Frame behind the visor of a ball-shaped camera robot; it holds and aims everything that looks out.
- Datum in mm: the ball's centre; u across, v up, w forward. The w axis points 16° above level.
- Visor: inner radius 48.8. Its three tabs, at 0, 90 and 180°, are 6 wide, 1.1 thick, at radius 33, with holes 3 wide starting at w 29.9.
- Eye board: front at w 38.6, screws at (±7, 19). Two fields of 7 x 7 LEDs, pitch 2.2, centred at (±13, 1); no light may leak between dots. Lamps at (±14, 17.5).
- Diffusers: two white films, 17 x 16.6 x 0.2, stuck to the mask over the LED fields.
- Camera: 8 mm barrel at (0, -12), ears at u ±8, w 34.5.
- Laser: 4 x 10, front at (15, -14, 41.5), 24° below the w axis.
- Range sensor's board: 16 x 8 x 0.8, back face 46.5 from the centre, 30° below the axis.
- Chassis: four level 2 mm screws, into bosses that end at (±24, -12.2, 33.4) and (±16, -22.1, 33.7).
- Falls of 0.5 m, robot 0.4 kg.
- 50,000 a year.

One moulding keeps camera, laser and sensor in line with each other, so nothing needs adjusting. Black ABS stops stray light.

The body is a dome 1.6 thick that fits 0.05 inside the visor, with a flat front at w 41. That front is the eye mask: 98 square holes of 1.4, with 0.8 of plastic between neighbours to part the dots. The mask is 1.3 thick, but over the LED fields the walls between the holes run on to w 38.6, where they touch the eye board. Walls that ended with the mask, at w 39.7, would leave a gap of 1.1, through which each LED would light the next holes.

The holes are thus 2.4 deep. Their sides lean 2°, so that the mould's 98 pins draw out backward; at the board the holes are 1.57 wide and the walls 0.63 thick. The eye board's designer is asked for LEDs of 1.0 x 0.5, with their solder lands within 1.3, which leaves 0.13 at each end. The walls take the room behind the mask, so the diffusers are stuck to its front, where their corners clear the visor by 1.4.

The laser lies in an open trough and the sensor's board in a tub with a ledge 1.2 wide. Both are reached from the front, so the mould's halves form them without slides. Where the halves meet, in the tab slots, the sides lean 4°.

The chassis screws are level but the mould opens along the tilted axis. Each therefore gets a cup with a slanted seat 2.2 thick, square to the screw, and a slot 3 x 2.3. Lugs standing 1.0 in from the rim reach 0.5 into the holes of the visor's tabs and catch them.

The part in CadQuery (millimetres):

```python
"""Face carrier."""

import math
import cadquery as cq

BALL_R = 51
CENTRE_Z = 46
FACE_TILT = 16
DRAFT, RIB = 0.6, 1.2
SHUT_OFF = 4
PILOT_D = 1.6
CLEAR_D = 2.3
BOSS_D = 4.4
SEAT_T = 2.2  # slanted seats of the chassis screws
FACE_SCREWS = [(24, -35.5, 43.5), (16, -38.5, 34)]  # where the carrier meets the chassis, in the robot's level axes: x across, y back, z up from the floor under the ball's centre
VISOR_T = 2.2
BOND = 0.05
LENS_V = -12
EYE_X, EYE_V, DOTS, DOT_PITCH, DOT = 13, 1, 7, 2.2, 1.4
DOT_DRAFT = 2  # the dots' holes are deep and many, and widen toward their LEDs
MASK_FRONT, MASK_T, CARRIER_T, CARRIER_R, CARRIER_RIM, CARRIER_BACK = 41, 1.3, 1.6, 35.8, 1.2, 30
TAB_R = 33
TAB_T = 1.1
TAB_W = 6
TAB_ANGLES = (0, 90, 180)
LUG = 0.5
LUG_W = 2.6
EYE_BOARD_W = 38.6
EYE_SCREW_X = 7
EYE_SCREW_V = 19
LAMP_X = 14
LAMP_V = 17.5
RANGER_DIP, RANGER_R, RANGER_L, RANGER_W, RANGER_T, RANGER_LEDGE = 30, 46.5, 16, 8, 0.8, 1.2  # the obstacle sensor's board
CAMERA_SEAT = 34.5
CAMERA_EAR = 8
BARREL_D = 8
LASER_X, LASER_V, LASER_D, LASER_L, LASER_DIP, LASER_FLARE = 15, -14, 4, 10, 24, 9


def sin(angle):
    return math.sin(math.radians(angle))


def cos(angle):
    return math.cos(math.radians(angle))


def tan(angle):
    return math.tan(math.radians(angle))


SIDES = (1, -1)
CENTRE = cq.Vector(0, 0, CENTRE_Z)
FACE = cq.Plane(CENTRE, xDir=(1, 0, 0), normal=(0, -cos(FACE_TILT), sin(FACE_TILT)))
FACE_SEATS = [cq.Plane(FACE.toLocalCoords(cq.Vector(s * x, y - SEAT_T / 2, z)), xDir=(1, 0, 0), normal=(0, -sin(FACE_TILT), cos(FACE_TILT)))
              for x, y, z in FACE_SCREWS for s in SIDES]
LASER = cq.Plane((LASER_X, LASER_V, MASK_FRONT + 0.5), xDir=(1, 0, 0), normal=(0, -sin(LASER_DIP), cos(LASER_DIP)))
RANGER = cq.Plane((0, -RANGER_R * sin(RANGER_DIP), RANGER_R * cos(RANGER_DIP)), xDir=(1, 0, 0), normal=(0, -sin(RANGER_DIP), cos(RANGER_DIP)))
DOT_PLACES = [(s * EYE_X + (i - DOTS // 2) * DOT_PITCH, EYE_V + (j - DOTS // 2) * DOT_PITCH) for s in (-1, 1) for i in range(DOTS) for j in range(DOTS)]


def above(plane, offset=0):
    """All the room above a plane, or above its offset."""
    return cq.Workplane(plane).workplane(offset=offset).rect(200, 200).extrude(200)


def placed(tool, places):
    """Copies of a tool at the places."""
    return cq.Workplane("XY").pushPoints(places).eachpoint(lambda loc: tool.val().moved(loc), True)


def boss(d, length):
    """A drafted boss that is d across at its tip and grows toward +z."""
    return cq.Workplane(obj=cq.Solid.makeCone(d / 2, d / 2 + length * tan(DRAFT), length))


def pilot(depth):
    """The cored, drafted hole of a thread-forming screw, with its lead-in."""
    mouth = PILOT_D / 2 + 0.03
    core = cq.Workplane(obj=cq.Solid.makeCone(mouth, mouth - depth * tan(DRAFT), depth))
    return core.union(cq.Workplane(obj=cq.Solid.makeCone(mouth + 0.3, mouth - 0.1, 0.4)))


def rib(length, thick, height, draft=DRAFT):
    """A drafted rib along x, with its crest on z = 0."""
    grow = height * tan(draft)
    return (
        cq.Workplane("XY", origin=(0, 0, -height))
        .rect(length + 2 * grow, thick + 2 * grow)
        .extrude(height, taper=draft)
    )


def tab_slot():
    """The carrier's slot for a tab of the visor. It runs out in the rim; its other three sides lean, since the mould's halves meet there."""
    rim = cq.Plane((CARRIER_R - CARRIER_RIM, 0, CARRIER_BACK), xDir=(0, 1, 0), normal=(cos(DRAFT), 0, -sin(DRAFT)))
    return (
        rib(TAB_T + 2 * LUG + 0.2, TAB_W + 0.5, 9, draft=SHUT_OFF)
        .rotate((0, 0, 0), (1, 0, 0), 180)
        .translate((TAB_R + TAB_T / 2, 0, CARRIER_BACK))
        .cut(above(rim))
    )


def laser_way(grow):
    """The room above the laser's trough, open to the front. Its sides flare and its end leans, since the mould's halves meet there."""
    r, high = LASER_D / 2 + grow, 9
    x, y = r * cos(LASER_FLARE), -r * sin(LASER_FLARE)
    top = r / cos(LASER_FLARE) + high * tan(LASER_FLARE)
    end = cq.Plane((0, LASER_V + LASER_D, MASK_FRONT), xDir=(1, 0, 0), normal=(0, -cos(SHUT_OFF), sin(SHUT_OFF)))
    return (
        cq.Workplane(LASER)
        .workplane(offset=3)
        .moveTo(-x, y)
        .threePointArc((0, -r), (x, y))
        .lineTo(top, high)
        .lineTo(-top, high)
        .close()
        .extrude(-LASER_L - 3)
        .intersect(above(end))
    )


def ranger_room(grow_x, grow_v, floor, offset=0):
    """The room that the ranger's board sweeps along the face's axis, grown so much, over a floor that is a plane or its offset."""
    return (
        cq.Workplane("XY", origin=(0, -(RANGER_R + RANGER_T / 2) * sin(RANGER_DIP), CARRIER_BACK))
        .box(
            RANGER_L + 2 * grow_x,
            RANGER_W * cos(RANGER_DIP) + RANGER_T * sin(RANGER_DIP) + 2 * grow_v,
            BALL_R - CARRIER_BACK,
            centered=(True, True, False),
        )
        .intersect(above(floor, offset))
    )


def dish(radius, rim, top):
    """A solid dome with a flat top and a round rim."""
    return (
        cq.Workplane("XZ")
        .polyline([(0, CARRIER_BACK), (rim, CARRIER_BACK), (rim - (top - CARRIER_BACK) * tan(1), top), (0, top)])
        .close()
        .revolve(360, (0, 0), (0, 1))
        .intersect(cq.Workplane("XY").sphere(radius))
    )


skin, back = BALL_R - VISOR_T - BOND, MASK_FRONT - MASK_T

trough_r = LASER_D / 2 + 1.1
trough = (
    cq.Workplane(LASER)
    .moveTo(-trough_r, 0)
    .threePointArc((0, -trough_r), (trough_r, 0))
    .lineTo(trough_r, 0.5)
    .lineTo(-trough_r, 0.5)
    .close()
    .extrude(-6.5)
    .cut(above("XY", back + 0.3))
)

# aims the ranger 14 degrees below level, close behind the visor and square to it
tub = (
    ranger_room(RIB + 0.1, RIB + 0.1, RANGER, -RIB)
    .union(ranger_room(RIB + 0.1, RIB + 0.1, "XY", back))
    .cut(above(RANGER, RANGER_T))
)

cups = cq.Workplane("XY")
for seat in FACE_SEATS:
    cups = cups.union(boss(8.6, 12).translate(seat.origin - cq.Vector(0, 0, 3)).intersect(above(seat, -SEAT_T / 2)))
cups = cups.intersect(cq.Workplane("XZ").sphere(skin - 0.4)).cut(above("XY", back + 0.5))

carrier = dish(skin, CARRIER_R, MASK_FRONT).cut(dish(skin - CARRIER_T, CARRIER_R - CARRIER_RIM, back))
carrier = carrier.union(cups).union(trough).union(tub)
for seat in FACE_SEATS:
    carrier = carrier.cut(boss(6.4, 14).translate(seat.origin - cq.Vector(0, 0, 3)).intersect(above(seat, SEAT_T / 2)))
    carrier = carrier.cut(cq.Workplane("XY", origin=seat.origin.toTuple()).slot2D(3, CLEAR_D, 90).extrude(3, both=True))
carrier = (
    carrier.cut(laser_way(BOND))
    .cut(ranger_room(0.1, 0.1, RANGER))
    .cut(ranger_room(-RANGER_LEDGE, 0.1, RANGER, -2 * RIB - MASK_T))
)

# Camera seat, and the eye board's bosses and rests
ears = [(s * CAMERA_EAR, LENS_V, CAMERA_SEAT) for s in SIDES]
eye_screws = [(s * EYE_SCREW_X, EYE_SCREW_V, EYE_BOARD_W) for s in SIDES]
carrier = (
    carrier.union(cq.Workplane("XY", origin=(0, LENS_V, back)).circle(BARREL_D / 2 + 1.2).extrude(3.6))
    .union(placed(boss(BOSS_D, back + 0.2 - CAMERA_SEAT), ears))
    .cut(placed(pilot(back + 0.3 - CAMERA_SEAT), ears))
    .union(cq.Workplane("XY").pushPoints(eye_screws).circle(BOSS_D / 2).extrude(4.4))
    .cut(placed(pilot(5), eye_screws))
    .union(
        cq.Workplane("XY", origin=(0, 0, EYE_BOARD_W))
        .pushPoints([(0, -4), (-23, 0), (23, 0)])
        .rect(RIB, 4)
        .extrude(back - EYE_BOARD_W + 0.2)
    )
)

# Eye cells, whose walls run back to the eye board so that no light passes between dots
field = (DOTS + 1) * DOT_PITCH - DOT
cell = rib(field, field, back - EYE_BOARD_W + 0.2).rotate((0, 0, 0), (1, 0, 0), 180)
dot = rib(DOT, DOT, MASK_FRONT - EYE_BOARD_W + 0.2, DOT_DRAFT)
carrier = carrier.union(placed(cell, [(s * EYE_X, EYE_V, EYE_BOARD_W) for s in SIDES]))
carrier = carrier.cut(placed(dot, [(x, v, MASK_FRONT + 0.1) for x, v in DOT_PLACES]))

# lens and infrared lamps
carrier = carrier.cut(cq.Workplane("XY", origin=(0, LENS_V, back)).circle(BARREL_D / 2 + 0.1).extrude(5))
carrier = carrier.cut(
    cq.Workplane("XY", origin=(0, 0, back)).pushPoints([(s * LAMP_X, LAMP_V) for s in SIDES]).circle(2).extrude(5)
)

slot = tab_slot()
for angle in TAB_ANGLES:
    carrier = carrier.cut(slot.rotate((0, 0, 0), (0, 0, 1), angle))

# lugs that catch the visor's tabs
lug = (
    cq.Workplane("XZ", origin=(TAB_R + TAB_T, 0, CARRIER_BACK))
    .polyline([(-LUG, 0), (0.8, 0), (0.8, 2.8), (0.2, 2.8), (0.2, 1.7), (-LUG, 0.4)])
    .close()
    .extrude(LUG_W / 2, both=True)
)
for angle in TAB_ANGLES:
    carrier = carrier.union(lug.rotate((0, 0, 0), (0, 0, 1), angle))

result = carrier
```
